- The last length of the cloth tongue that runs along the back of a digit in a therapy glove. It lies between fingertip and actuator, and continues the tongue without a seam.
- Datum: the wearer's end joint, on the tongue's outer back face; X to the tip, Z outward.
- On top: a plastic carrier 22 mm wide, ending in a cap that reaches X = 22. It is sewn on.
- Below: a stretch pocket, sewn on along a plane that falls from Z = −5.4 at the joint to Z = −8 at X = 26.
- Fingertip: up to 20 mm wide and 15 mm thick, ending at about X = 22.
- The actuator bends the tip about the joint with up to 0.22 N m and lifts it with up to 0.14 N m.
- Next to skin. Five per glove, 100,000 a year.

This end has to cup the fingertip, and a flat blank would need a dart or seam where the finger is most tender. Thin neoprene with a knitted face is shaped over a heated finger form instead, in one go with the rest of the tongue.

The cloth is 1.5 mm thick and 26 mm wide outside, which leaves 23 mm for a 20 mm finger. The back is flat over 18 mm, which bears the middle of the carrier, and its edges round off with a 4 mm radius. The nose is a half circle in plan and ends at X = 26, 4 mm beyond the cap.

The lower edge follows the seam plane, so the cup is deepest at the nose. All along that edge it flares by 0.7 mm a side into a raised rim, where it meets the pocket and is sewn.

CAD program (build123d, mm):

```python
"""Tongue tip.

The result's origin is at the end joint, but on the seam plane, 5.4 mm below the brief's datum. Its X runs along the seam,
5.6 degrees down toward the tip, and its Z stands square to the seam.
The functions count x from the first band, where the carrier first holds the actuator, on the back of the hand: 110 mm behind this joint.
"""

import functools
import math
from collections import namedtuple
from build123d import *

PITCH = 20
CELLS = {"thumb": 4, "index": 6, "middle": 6, "ring": 6, "little": 5}
Pivot = namedtuple("Pivot", "name x back travel")
LONG_FINGER = [Pivot("knuckle", 1.5 * PITCH, -20, 90), Pivot("middle joint", 3.5 * PITCH, -20, 100), Pivot("end joint", 5.5 * PITCH, -20, 70)]
PIVOTS = {
    "thumb": [Pivot("knuckle", 1.5 * PITCH, -20, 60), Pivot("end joint", 3.5 * PITCH, -20, 80)],
    "index": LONG_FINGER,
    "middle": LONG_FINGER,
    "ring": LONG_FINGER,
    "little": [*LONG_FINGER[:2], LONG_FINGER[2]._replace(x=4.5 * PITCH)],
}
Length = namedtuple("Length", "digit bone")  # alike on every digit that has it
TIP = Length("index", 3)
FINGER_T = 1.5
TONGUE_TAIL = 8  # behind the first band
STALL_W, STALL_H, STALL_EDGE = 26, 20, 4
STALL_NOSE = 16  # from the cap's seat to the tip
STALL_L = STALL_NOSE + 2.5 * PITCH
SEAM_DEPTH, WELT, WELT_FLARE = 8, 0.7, 22


def starts(digit):
    """Where each of a digit's lengths has its zero: at the first band, then at each joint."""
    return [0] + [pivot.x for pivot in PIVOTS[digit]]


def over_bone(whole, length, zero=None):
    """What lies over one bone, seen from that length's zero."""
    ends = starts(length.digit)[length.bone:]
    with BuildPart() as part:
        with Locations((zero or Pos(ends[0], 0)).inverse()):
            add(whole)
        if length.bone:
            split(bisect_by=Plane.YZ)
        if ends[1:]:
            split(bisect_by=Plane.YZ.offset(ends[1] - ends[0]), keep=Keep.BOTTOM)
    return part.part


def nose(digit):
    return CELLS[digit] * PITCH + STALL_NOSE


def seam(digit, x):
    """The seam's plane, so far from the first band. It leaves the tongue's inner face at a long stall's mouth, and dips toward the tip."""
    mouth = nose(digit) - STALL_L
    return Pos(mouth, 0, -FINGER_T) * Rot(Y=math.degrees(math.atan2(SEAM_DEPTH - FINGER_T, STALL_L))) * Pos(x - mouth, 0)


def capsule(digit, wall, spread=0.0):
    with BuildPart() as body:
        with BuildSketch(Plane.XY.offset(-wall)):
            with Locations((nose(digit) + spread - wall, 0)):
                SlotOverall(nose(digit) + 2 * STALL_W - 2 * wall, STALL_W + 2 * (spread - wall), align=(Align.MAX, Align.CENTER))
        extrude(amount=2 * wall - STALL_H)
        fillet(body.edges().group_by(Axis.Z)[0], STALL_W / 2 - 0.5 - wall)
        fillet(body.edges().group_by(Axis.Z)[-1], STALL_EDGE - wall)
    return body.part


@functools.cache
def finger(digit, wall=0.0):
    """The clothed digit, or with a wall the room inside. It flares toward the seam."""
    plain, wide = capsule(digit, wall), capsule(digit, wall + 0.1, 2 * WELT)
    with BuildPart() as body:
        with BuildSketch(Plane(seam(digit, nose(digit) + WELT - wall))):
            SlotOverall(STALL_L + STALL_W - 2 * wall, STALL_W + 2 * (WELT - wall), align=(Align.MAX, Align.CENTER))
        extrude(amount=STALL_EDGE, both=True, taper=WELT_FLARE)
        add(wide, mode=Mode.INTERSECT)
        add(plain)
    return body.part


def tongue_zero(length):
    """Along a stall the tongue is trimmed at the seam, behind it at its own inner face."""
    x = starts(length.digit)[length.bone]
    return seam(length.digit, x) if x >= nose(length.digit) - STALL_L else Pos(x, 0, -FINGER_T)


length = TIP
width = 2 * STALL_W

sleeve = over_bone(finger(length.digit) - finger(length.digit, FINGER_T), length, tongue_zero(length))
with BuildPart() as part:
    add(sleeve)
    with Locations((-TONGUE_TAIL, 0)):
        Box(STALL_L, width, STALL_H, align=(Align.MIN, Align.CENTER, Align.MIN), mode=Mode.INTERSECT)

result = part.part
```
